A pinion shaft of about 8 kg sits in the hollow sleeve of a worm reducer, under a welding turntable. A washer at the lower end must keep it from lifting.

- The sleeve has a 45 mm bore and is 60 mm outside. The shaft ends 1 mm inside it, with an M12 thread, 24 mm deep, in its centre.
- A shoulder on the shaft rests on the sleeve's upper end, so the screw clamps the sleeve between shoulder and washer.
- A KM12 clutch nut (M60 x 2) on the sleeve's 60 mm outside is reset once a year, and must come off without disturbing the shaft.
- A plastic cover closes the space 16 mm below the sleeve's end.
- The spur teeth give no steady thrust, but the drive reverses often and the screw must stay tight.
- One for each machine, 60 a year.

Space under the sleeve sets the shape. There are 16 mm to the cover; a 10 mm washer with a 7.5 mm hexagon head would need 17.5 mm. So the M12 screw is countersunk and ends flush, which leaves 6 mm free.

The washer is 56 mm across. It bears on the sleeve's end from the 45 mm bore outward, yet stays inside the 57.8 mm bore of the clutch nut's thread, so the nut passes over it with 0.9 mm all round. The shaft stops 1 mm short, so the washer presses on the sleeve and not on the shaft.

At 10 mm thick it holds the 7.4 mm high screw head and keeps solid metal beneath it. An M12 x 30 screw then has 19 mm in the shaft. It is put in with thread lock, so that the reversals don't loosen it.

It is turned, countersunk and parted from C45 bar, then faced on its seat in a second set-up, and blackened.

The part in OpenSCAD (millimetres):

```openscad
// End washer, drawn upside down: z = 0 is its seat on the sleeve's lower end, and the screw's head is on top.

$fn = 96;

EDGE = 0.5;
END_WASHER_D = 56;
END_WASHER_T = 10;
CLEARANCE = 13.5;  // M12
SUNK_HEAD = 2.24;

washer_r = END_WASHER_D / 2;
hole_r = CLEARANCE / 2;
sink_r = SUNK_HEAD * 6;
sink_depth = sink_r - hole_r;  // 90 degree countersink

rotate_extrude()
    polygon([
        [hole_r, 0],
        [washer_r - EDGE, 0],
        [washer_r, EDGE],
        [washer_r, END_WASHER_T - EDGE],
        [washer_r - EDGE, END_WASHER_T],
        [sink_r, END_WASHER_T],
        [hole_r, END_WASHER_T - sink_depth]
    ]);
```
